- Holds a small humidity sensor behind a hole in a housing, so that it feels the room's air.
- Datum: the sensor's axis, which is level and in line with the hole.
- Sensor: 4 g, 10 mm body, 16 mm long, with a 13 mm rim toward the housing.
- Support: an ABS belt inside the housing. Its flat inner face is 12 mm high, from 35 to 23 mm below the axis.
- The housing's upper wall is about 6 mm outside that face. It lifts off upward for service, while sensor and cable have to stay behind.
- No load but the sensor and its thin lead.
- Damp air with traces of weak hypochlorous acid.
- 120 of them a year.

The sensor must not go with the upper wall, so it stands on a tab that rises from the belt. A flat piece is enough, as the belt's inner face is already upright and the 6 mm outside it leave room for the sensor's rim.

I cut it from 3 mm ABS sheet. ABS can be solvent-cemented to the belt, which saves screws in a place that is hard to reach. The tab is 24 mm wide and 46 mm high. Its lowest 12 mm cover the belt's full height, which gives about 280 mm² of cement for a sensor of 4 g.

The hole is 10.2 mm, which leaves the 10 mm body 0.2 mm of play, so the sensor is glued in, with its rim against the tab. About 7 mm of plastic remain on each side of it and 6 mm above. The corners have a 4 mm radius.

CAD program (CadQuery, mm):

```python
"""Sensor tab. Cemented inside the belt: the sensor stays behind when the housing's upper wall comes off. Its origin is on the sensor's axis, in the face away from the housing; y is up, and z points to the housing."""

import cadquery as cq

SKIN = 3  # ABS sheet
EYE_HOLE = 10
UNIT_SEAM = 182
SENSOR_Z = 211
BELT_T = 12
SENSOR_TAB = (24, 46)

tab = (
    cq.Workplane("XY")
    .center(0, UNIT_SEAM - BELT_T / 2 + SENSOR_TAB[1] / 2 - SENSOR_Z)
    .rect(*SENSOR_TAB)
    .extrude(SKIN)
    .edges("|Z")
    .fillet(4)
    .cut(cq.Workplane("XY").circle((EYE_HOLE + 0.2) / 2).extrude(SKIN))
)

result = tab
```
